Background: a drive block has a 35 mm bore, open at one side, with a ball bearing just inside. The cover closes the bore and limits how far the bearing can move out. The datum is the block's face, on the shaft's axis.

- Outer ring: 35 mm, its face 2.2 mm inside the block; leave it 0.2 mm of float
- Inner ring, 22.8 mm, and a circlip, about 21 mm across, turn with the shaft and must stay free
- The shaft's end stands 0.3 mm out of the block
- The block's face is 64 mm high and 85 mm long, with four M4 threads on a 52 mm square
- Dry dust and chips outside
- Yearly need: 300

A flat plate with a short spigot does both jobs. It is milled from 6061-T6, 60 mm square and 5 mm thick, so it stays inside the 64 mm height and still has metal round the screws on their 52 mm square.

The spigot is 34.95 mm across, which centres the cover in the bore with 0.05 mm of play. It reaches in 2 mm and so stops 0.2 mm short of the outer ring.

A recess 29 mm across leaves only the spigot's rim facing that ring; the inner ring faces open space, and the circlip turns in the recess. The recess is 4 mm deep from the spigot's face. Its floor lies 1.7 mm beyond the shaft's end, and 3 mm of plate remain. The floor is closed, so no dust gets in at this side.

The part in CadQuery (millimetres):

```python
"""Bearing cover."""

import cadquery as cq

LEAD_IN = 0.5
CAP_SIZE, CAP_T, CAP_R, CAP_SCREWS = 60, 5, 4, 52
CAP_SPIGOT, CAP_RECESS, SPIGOT_PLAY = 2, (29, 4), 0.05
DRIVE_BEARING = (17, 35, 10, 22.8)  # 6003
CLEAR = {3: 3.4, 4: 4.5, 5: 5.5, 6: 6.6}  # ISO 273 medium

cover = (
    cq.Workplane("XY")
    .rect(CAP_SIZE, CAP_SIZE)
    .extrude(-CAP_T)
    .edges("|Z")
    .fillet(CAP_R)
    .faces(">Z")
    .workplane(origin=(0, 0, 0))
    .circle((DRIVE_BEARING[1] - SPIGOT_PLAY) / 2)
    .extrude(CAP_SPIGOT)
    .faces(">Z")
    .edges()
    .chamfer(LEAD_IN)
    .faces(">Z")
    .workplane(origin=(0, 0, 0))
    .hole(CAP_RECESS[0], CAP_RECESS[1])
    .faces("<Z")
    .workplane(origin=(0, 0, 0))
    .rect(CAP_SCREWS, CAP_SCREWS, forConstruction=True)
    .vertices()
    .hole(CLEAR[4])
)

result = cover
```
